- Bottom side member of the welded stainless frame in an 80 kg bench machine. It lies flat on the floor of a drip tray.
- Distances run forward from the tray's rear wall; the front wall is at 640 mm.
- Feet: at 40 and 605 mm, on the rail's centreline. Each has an M5 stud, 20 mm long, that comes up through the 10 mm floor.
- Posts, 20 mm square, stand on top at 10 and 528 mm (centres), 20 mm above the floor.
- A 20 mm cross tube meets the inner face at 60 mm, and two bars 30 mm wide at 210 and 485 mm. The bars carry the bowl and motor.
- The bar that holds the front panel stands on top, from 627 to 634 mm.
- Across, there is 24 mm between the cross members' ends and the tray's wall.
- Load: half the machine, 392 N, at worst midway between the feet.
- Spilled water may stand around it. 240 a year.

Half the machine's weight on a 565 mm span between feet gives 392 × 565 / 4 ≈ 55 N m. A 20 mm square tube with a 2 mm wall has a section modulus of about 740 mm³, so it sees 75 MPa. 304 yields at about 205 MPa, welds readily and survives a wet tray.

The rail is sawn to 635 mm. Set against the rear wall, it leaves 5 mm in front. It runs well ahead of the front post because the front foot and the panel's bar both need it there.

A 2 mm wall would hold only two and a half turns of an M5 thread. Each foot therefore gets a 7 mm hole for a rivet nut, through the lower wall only. It is countersunk to 8 mm; a proud nut head would lift the rail off the floor.

Both holes are on the centreline, so one part fits either side.

CAD program (CadQuery, mm):

```python
"""Base rail. y = 0 is its front end, and y runs to the rear; z is up.

BACK, BASE_Y and FOOT_Y are measured to the rear from the tray's outer front face,
which lies 650 mm ahead of the rear wall's inner face.
"""

import cadquery as cq

RIVET_NUT_D = 7
RIVET_NUT_HEAD = 8
DEPTH = 660
SKIN = 10
BACK = DEPTH - SKIN
TUBE = 20
TUBE_WALL = 2
BASE_Y = 15
BASE_RAIL_L = BACK - BASE_Y
TUBE_R = 2.5
FOOT_Y = (45, 610)


def square_tube(plane, length):
    bore = TUBE - 2 * TUBE_WALL
    outer = cq.Sketch().rect(TUBE, TUBE).vertices().fillet(TUBE_R)
    inner = cq.Sketch().rect(bore, bore).vertices().fillet(TUBE_R - TUBE_WALL)
    return (
        cq.Workplane(plane)
        .placeSketch(outer)
        .extrude(length)
        .cut(cq.Workplane(plane).placeSketch(inner).extrude(length))
    )


def nut_seats(tube, stations):
    """Countersunk holes for rivet nuts, through one wall."""
    underside = cq.Plane(origin=(0, 0, -TUBE / 2), xDir=(0, 1, 0), normal=(0, 0, -1))
    return (
        tube.copyWorkplane(cq.Workplane(underside))
        .pushPoints([(y, 0) for y in stations])
        .cskHole(RIVET_NUT_D, RIVET_NUT_HEAD, 90, depth=TUBE / 2)
    )


piece = square_tube("ZX", BASE_RAIL_L)
piece = nut_seats(piece, [y - BASE_Y for y in FOOT_Y])

result = piece
```
